A lid is needed for the housing of a hand-held vacuum lifter, over pump, board and batteries. Datum: centre of its top face, z up.
- It lies between two walls with 116 mm between them, each 3 mm thick and 272 mm long, and flush with their top edges. The base is 48 mm below.
- The walls have notches 2 mm deep at x -113 to -56 and 50 to 75.
- It closes both open ends of the housing.
- Four M5 screws into posts at (±126, ±50), two of them with 13 mm square washers.
- Two M8 lamp holders at (58, ±30).
- Hard contents reach to 3 mm below its top face, wires to 2.5 mm.
- It carries no lifting load, but people will lean on it.
- It must lift off upward for repairs. A grip crosses 48 mm above it at x 0, between uprights that rise from the walls, and is taken out first.
- 300 a year, without special tooling.

Since only hands lean on it, 1.5 mm sheet is enough, and it leaves 1.5 mm free above the hard contents and 1 mm above the wires. I choose 5052-H32, laser-cut, folded down at both ends and powder-coated: one piece closes the top and both ends with two bends. The ends stop 0.5 mm above the base.

The screws are 252 mm apart lengthwise, so the long edges would sag under a hand. Two tongues on each edge reach 3.5 mm out into the walls' notches. After 0.5 mm of sag they rest there. Their ends are slanted. Elsewhere the lid is 115 mm wide, 0.5 mm clear of each wall.

The screw holes come within about 4 mm of the folds, close enough to be pulled out of shape. A 10 mm slot in the fold beside each hole prevents that and leaves the square washers a flat seat.

CAD program (CadQuery, mm):

```python
"""Cover. Its top face lies on z = 0."""

import cadquery as cq

CLEAR = {3: 3.4, 4: 4.5, 5: 5.8, 8: 8.5, 10: 10.8, 12: 12.5, 24: 24.5}  # laser-cut holes, with room for the powder coat
BOX_L, BOX_W, BOX_H = 272, 122, 48
SIDE_T = 3
SHEET_T, SHEET_BEND, SEAM = 1.5, 1.5, 0.5
COVER_W = BOX_W - 2 * (SIDE_T + SEAM)
SKIRT_GAP = 0.5
TONGUES, TONGUE_OUT = ((-113, -56), (50, 75)), SIDE_T + SEAM
POST_X, POST_Y = 126, 50
POSTS = [(x, y) for x in (-POST_X, POST_X) for y in (-POST_Y, POST_Y)]
FOLD_SLOT = 10
LAMP_X = 58
LAMP_Y = 30


def cover_marks():
    """The cover's tongues, and its holes."""
    tongues = cq.Workplane("XY")
    root, tip = COVER_W / 2, COVER_W / 2 + TONGUE_OUT
    for start, stop in TONGUES:
        left, right = start + SEAM, stop - SEAM
        tongue = (
            cq.Workplane("XY")
            .polyline([(left, root), (right, root), (right - TONGUE_OUT, tip), (left + TONGUE_OUT, tip)])
            .close()
            .extrude(-SHEET_T)
        )
        tongues = tongues.add(tongue).add(tongue.mirror("XZ"))
    holes = (
        cq.Workplane("XY")
        .pushPoints(POSTS)
        .circle(CLEAR[5] / 2)
        .extrude(-SHEET_T)
        .pushPoints([(LAMP_X, -LAMP_Y), (LAMP_X, LAMP_Y)])
        .circle(CLEAR[8] / 2)
        .extrude(-SHEET_T)
    )
    return tongues, holes


end, low, knee = BOX_L / 2, SKIRT_GAP - BOX_H, SHEET_BEND + SHEET_T
tongues, holes = cover_marks()
cover = (
    cq.Workplane("XZ")
    .moveTo(-end, low)
    .lineTo(-end, -knee)
    .tangentArcPoint((knee - end, 0), relative=False)
    .lineTo(end - knee, 0)
    .tangentArcPoint((end, -knee), relative=False)
    .lineTo(end, low)
    .lineTo(end - SHEET_T, low)
    .lineTo(end - SHEET_T, -knee)
    .tangentArcPoint((end - knee, -SHEET_T), relative=False)
    .lineTo(knee - end, -SHEET_T)
    .tangentArcPoint((SHEET_T - end, -knee), relative=False)
    .lineTo(SHEET_T - end, low)
    .close()
    .extrude(COVER_W / 2, both=True)
)
for tongue in tongues.vals():
    cover = cover.union(cq.Workplane(obj=tongue))
cover = cover.cut(holes)
fold_slots = (
    cq.Workplane("XY")
    .rarray(BOX_L - knee, 2 * POST_Y, 2, 2)
    .rect(knee, FOLD_SLOT)
    .extrude(-knee)
)
cover = cover.cut(fold_slots)

result = cover
```
